A 25 mm ball screw in a carving machine needs a support at its motor end that takes all its thrust. Two per machine, 240 a year.

Datum: the screw's axis, with z = 0 at the support's inner face and z rising toward the motor.

- Bearings: a matched pair, 42 mm outside and 24 mm wide together, possibly 0.5 mm narrower. They start at z = 11, against the screw's shoulder.
- The 25 mm screw passes through below z = 11.
- An 8 mm cap clamps the outer rings. Its four M5 x 16 screws stand 21 mm either side of the axis in both directions.
- Machine seat: flat iron, 45 mm below the axis and 112 mm wide, with M8 threads 43 mm to each side at z = 8.75 and 26.25.
- A carriage passes 60 mm above the axis.
- Thrust: 4,500 N either way.
- Dusty air, under covers.

Thrust acts 45 mm above the seat, so the support must resist tipping: 4,500 N x 45 mm = 203 Nm. With four M8 screws, the outer pair see about 3.6 kN each, well below their clamping force. Bending at the foot, less the screw holes, is about 11 MPa, low enough for 6061 plate. At 240 a year it is milled, with no tooling, and black anodised.

The 42 mm seat is bored from the cap's side down to a shoulder at z = 11. A 36 mm opening leaves 3 mm of shoulder on the radius and clears the screw.

The body ends at z = 34.4. A full-width pair stands 0.6 mm proud, and one that is 0.5 mm narrow still stands 0.1 mm proud, so the cap always clamps the bearings rather than the body.

The foot is 104 mm wide. Its ears stop 5 mm below the axis, giving the long screws 40 mm of grip. Above them the body narrows to 60 mm, leaving 9 mm beside the bearings and 8 mm over them.

The model, in FreeCAD:

```python
"""Fixed support 20."""

import math
import FreeCAD as App
import Part
from FreeCAD import Vector

PY = Vector(0, 1, 0)
UP = Vector(0, 0, 1)
PITCH = {3: 0.5, 4: 0.7, 5: 0.8, 6: 1, 8: 1.25, 10: 1.5, 12: 1.75, 16: 2}
TAP_DRILL = {3: 2.5, 4: 3.3, 5: 4.2, 6: 5, 8: 6.8, 10: 8.5, 12: 10.2, 16: 14}
CLEARANCE = {3: 3.4, 4: 4.5, 5: 5.5, 6: 6.6, 8: 9, 10: 11, 12: 13.5}
CAP_HEAD = {3: (5.5, 2.5), 4: (7, 3), 5: (8.5, 4), 6: (10, 5), 8: (13, 6), 12: (18, 10)}  # ISO 4762: head, key
LEAD_IN = 0.5
NIP = 0.6  # bearings stand this far out of their seat, so that the cap clamps even the narrowest pair

# z runs along the ball screw toward the motor, from the fixed support's inner face; y points to the carriage.
bearing = (42, 12)  # outside, width
wall = 11  # behind the fixed bearings
height = 45  # axis above the seat
crown = 29  # support above the axis
waist = 30  # half width of the support's body
ear = (52, 40, 43, 8, 55)  # half width, height, screw's offset, screw, its length
cap = (8, 36, 21, 5, 16)  # thickness, opening, screw's offset, screw, its length
fixed = wall + 2 * bearing[1]
top = fixed - NIP


def spread(half):
    return -half, half


def grid(us, vs):
    return [(u, v) for u in us for v in vs]


def mirrored(half):
    """Closes the right half of an outline with its mirror image."""
    return half + [(-u, *rest) for u, *rest in reversed(half)]


def prism(span, corners):
    """Extrudes an outline of (x, y, radius) along z."""
    points = [Vector(u, v, span[0]) for u, v, _ in corners]
    solid = Part.Face(Part.makePolygon(points + points[:1])).extrude(UP * (span[1] - span[0]))
    middle = (span[0] + span[1]) / 2
    for u, v, radius in corners:
        corner = Vector(u, v, middle)
        edges = [e for e in solid.Edges if e.CenterOfMass.distanceToPoint(corner) < 1e-3]
        solid = solid.makeFillet(radius, edges)
    return solid


def seat(d, top, bottom):
    """A bored seat with a lead-in at its top."""
    r = d / 2
    section = [(0, top), (r + LEAD_IN, top), (r, top - LEAD_IN), (r, bottom), (0, bottom), (0, top)]
    face = Part.Face(Part.makePolygon([Vector(x, 0, z) for x, z in section]))
    return face.revolve(Vector(0, 0, 0), UP, 360)


def support_outline():
    half, ear_top = ear[0], ear[1] - height
    root = ear[2] - CAP_HEAD[ear[3]][0] / 2 - waist - 0.1
    return mirrored([(half, -height, 1), (half, ear_top, 1), (waist, ear_top, root), (waist, crown, 2)])


support = prism((0, top), support_outline())
support = support.cut(Part.makeCylinder(cap[1] / 2, wall))
support = support.cut(seat(bearing[0], top, wall))

# Clearance holes for the foot screws
_, high, offset, d, length = ear
for x, z in grid(spread(offset), (fixed / 4, fixed * 3 / 4)):
    support = support.cut(Part.makeCylinder(CLEARANCE[d] / 2, high, Vector(x, -height, z), PY))

# Blind tapped holes for the cap screws
thick, _, offset, d, length = cap
depth = math.ceil(length - thick + 1.5 * PITCH[d])
drilled = depth + math.ceil(2 * PITCH[d])
for x, y in grid(spread(offset), spread(offset)):
    support = support.cut(Part.makeCylinder(d / 2, depth, Vector(x, y, fixed - depth)))
    support = support.cut(Part.makeCylinder(TAP_DRILL[d] / 2, drilled - depth, Vector(x, y, fixed - drilled)))

result = support.removeSplitter()
Part.show(result)
```
